A small locking pawl in a hand truck's latch must fall back by itself whenever the release tab is let go. Design the spring that returns it.

The pawl is 9 mm thick and sits in the middle of a housing 25 mm wide inside, on a rod 11.1 mm across that turns with it. Seen from the truck's right, with angles counted anticlockwise from rearward, the pawl has a 2 mm hole at 218°, 14 mm from the rod's axis. The housing's flat rear wall is 13.3 mm behind the axis, and plain from 18 below to 13 above it. The spring must press on that wall without being fastened to it.

We want at least 80 Nmm at rest, and no more than 300 after the pawl has turned 21° clockwise to its released position, to keep the tab light. Rain gets in, and nobody will oil it. Yearly need: 40,000.

There are 8 mm free on each side of the pawl, and a rod to sit on: room for a torsion spring. Stainless wire needs neither plating nor oil.

Wire of 1.4 mm, coiled to a mean radius of 6.9 mm, leaves a 12.4 mm inside on the 11.1 rod, so the coil can tighten without gripping it. A little over three turns, with 0.1 mm between them, stay clear of the housing's side.

This gives about 4 Nmm per degree. Fitted with 30° of preload, the spring holds the pawl with about 125 Nmm, and with about 210 when it is released. The wire then sees roughly 830 MPa, which hard-drawn stainless wire of this size bears.

One end is a straight tail that rests on the rear wall, 9 mm above the rod's axis. The other runs out to 14 mm and bends back along the rod into the pawl's hole, so it can't slip off and needs no fastener.

CAD program (CadQuery, mm):

```python
"""Pawl spring, drawn as fitted and at rest, with its 30° of preload. Make it slack: with the tail where it is drawn, the bent end then stands at 248°, not 218°."""

from math import acos, atan2, cos, degrees, hypot, radians, sin, sqrt
import cadquery as cq

SHEET = 2.66
CATCH_BACK = 16
PAWL_T = 9
COIL_GAP, EYE_AT, END_R, END_L = 0.1, 14, 2.8, 9
BACK_WALL = CATCH_BACK - SHEET
WIRE, COIL_R, TURNS, TAIL, EYE_ANGLE = 1.4, 6.9, 3, (BACK_WALL - 0.7, 9), 218


def polar(r, angle):
    return r * cos(radians(angle)), r * sin(radians(angle))


def winding(r, turns, t, tail, eye_angle):
    """Where the coil starts along x, the angle at which it starts and through which it runs, and the lengths of tail and leg."""
    reach = hypot(*tail)
    start = degrees(atan2(tail[1], tail[0]) - acos(r / reach))
    angle = 360 * turns + (start - eye_angle - degrees(acos(r / EYE_AT))) % 360
    return -t / 2 - 1, start, angle, sqrt(reach ** 2 - r ** 2), sqrt(EYE_AT ** 2 - r ** 2)


x, start, angle, tail_l, leg_l = winding(COIL_R, TURNS, PAWL_T, TAIL, EYE_ANGLE)
pitch = WIRE + COIL_GAP

axis = cq.Plane(origin=(x, 0, 0), xDir=(0, *polar(1, start)), normal=(-1, 0, 0))
helix = cq.Wire.makeHelix(pitch, pitch * angle / 360, COIL_R)
turns = helix.moved(cq.Location(axis)).Edges()[0]
first, last = turns.positionAt(0), turns.positionAt(1)
into, out_of = (cq.Vector(0, t.y, t.z).normalized() for t in (turns.tangentAt(0), turns.tangentAt(1)))

tail_end = first - into * tail_l
corner = last + out_of * leg_l
bend_start = corner - out_of * END_R
bend_end = corner + cq.Vector(END_R, 0, 0)
wire = cq.Wire.combine(
    [
        cq.Edge.makeLine(tail_end, first),
        turns,
        cq.Edge.makeLine(last, bend_start),
        cq.Edge.makeTangentArc(bend_start, out_of, bend_end),
        cq.Edge.makeLine(bend_end, corner + cq.Vector(END_L + END_R, 0, 0)),
    ],
    1e-6,
)[0]

result = (
    cq.Workplane(cq.Plane(origin=tail_end, normal=into))
    .circle(WIRE / 2)
    .sweep(wire, transition="transformed")
)
```
